Customers hook their control wires to this arm and may refit it themselves. Heights are in mm from the top of the servo's case.

The output shaft has a 20-tooth spline, 3.2 over tips and 2.9 at roots, ending at 2.0, then a plain 1.75 tip up to 2.6. A 1.2 × 4 screw with a 3.15 flange goes down the shaft's centre and should reach at least 2.8 into it.

A case screw's head, 1.8 across and 0.65 high, stands on the case 3.4 from the shaft's axis; the arm sweeps over it. Links are 0.5 wire and need to sit at least 5 from the axis, with a choice of directions.

Stall torque is 8.0 mN m. The arm must grip by hand pressure alone while it is being centred. Make 300,000 a year, for use in dry and damp rooms.

Four equal arms give the customer a choice of sides without changing the part. Each has a 0.6 mm hole 5.55 mm from the axis, where the link pulls 8.0 / 5.55 = 1.4 N.

The arms are 2.7 mm wide and 0.9 mm thick. Bending at the hub is 1.4 × 3.3 / 1.09, or about 4 MPa, which is light for PA6. They sit at the top of the hub and pass 1.9 mm above the case screw's head. The hub is 4.5 mm across and clears that head by 0.25 mm.

The splined socket is 1.5 mm deep and 0.04 mm tight. It pushes on by hand and stays while the arm is centred, and nylon gives enough to take the fit. A flared mouth leads it on. Above it, a 1.85 mm bore clears the shaft's tip, and the screw's flange bears on the hub's top.

It is moulded with the splined pin in the core and gated at the tip of one arm.

The model, in CadQuery:

```python
"""Cross horn.

The model's z = 0 is the hub's underside, 0.5 above the top of the case.
Z_HORN and Z_SPLINE_TOP count from the servo's own zero, 20.8 below the top of the case.
"""

import math
import cadquery as cq

DRAFT = 0.5
LEAD_IN = 0.1
END_PLAY = 0.05
SPLINE_D, Z_SPLINE_TOP = 3.2, 22.8
SPLINE_ROOT_D, SPLINE_TEETH = 2.9, 20
TIP_D, TIP_H = 1.75, 0.6
Z_HORN, HORN_H, HUB_D = 21.3, 2.95, 4.5
ARM_SPAN, ARM_WIDTH, ARM_T, ARM_END_R, ARM_ROOT_R, ARM_EDGE_R = 14.7, 2.7, 0.9, 1.2, 1.1, 0.12
LINK_HOLE_D, LINK_HOLE_R = 0.6, 5.55
SPLINE_PRESS, TIP_PLAY = 0.04, 0.1  # the horn pushes on by hand, and stays while it is centred
HORN_HOLE_D = 1.3


def polar(radius, degrees):
    return radius * math.cos(math.radians(degrees)), radius * math.sin(math.radians(degrees))


def lean(height):
    """What the draft takes off a wall over this height."""
    return height * math.tan(math.radians(DRAFT))


def spline(press=0):
    """Serration of the output shaft, or of its socket, with a tooth on +X."""
    step, tip_r, root_r = 360 / SPLINE_TEETH, (SPLINE_D - press) / 2, (SPLINE_ROOT_D - press) / 2
    outline = cq.Workplane("XY").moveTo(*polar(tip_r, -0.15 * step))
    for k in range(SPLINE_TEETH):
        tip = [polar(tip_r, (k + part) * step) for part in (0, 0.15)]
        root = [polar(root_r, (k + part) * step) for part in (0.4, 0.5, 0.6)]
        outline = outline.threePointArc(*tip).lineTo(*root[0]).threePointArc(*root[1:])
        if k < SPLINE_TEETH - 1:
            outline = outline.lineTo(*polar(tip_r, (k + 0.85) * step))
    return outline.close()


socket_depth = Z_SPLINE_TOP - Z_HORN
cross = (
    cq.Sketch()
    .rect(ARM_SPAN, ARM_WIDTH)
    .rect(ARM_WIDTH, ARM_SPAN)
    .clean()
    .vertices(">X or <X or >Y or <Y")
    .fillet(ARM_END_R)
    .reset()
    .vertices(cq.selectors.BoxSelector((-HUB_D / 2, -HUB_D / 2, -1), (HUB_D / 2, HUB_D / 2, 1)))
    .fillet(ARM_ROOT_R)
    .reset()
)
horn = (
    cq.Workplane("XY")
    .workplane(offset=HORN_H - ARM_T)
    .placeSketch(cross)
    .extrude(ARM_T, taper=2 * DRAFT)
    .faces(">Z")
    .edges()
    .fillet(ARM_EDGE_R)
    .union(cq.Solid.makeCone(HUB_D / 2 - lean(HORN_H - ARM_T), HUB_D / 2, HORN_H - ARM_T))
)

# splined socket with a lead-in, and room for the shaft's tip
horn = (
    horn.cut(spline(SPLINE_PRESS).extrude(socket_depth))
    .cut(cq.Solid.makeCone(SPLINE_D / 2 + LEAD_IN, SPLINE_ROOT_D / 2 - END_PLAY, 3 * LEAD_IN))
    .cut(cq.Workplane("XY").circle((TIP_D + TIP_PLAY) / 2).extrude(socket_depth + TIP_H + LEAD_IN))
)

result = (
    horn.faces(">Z")
    .workplane(origin=(0, 0, HORN_H))
    .hole(HORN_HOLE_D)
    .faces(">Z")
    .workplane(origin=(0, 0, HORN_H))
    .polarArray(LINK_HOLE_R, 0, 360, 4)
    .hole(LINK_HOLE_D)
)
```
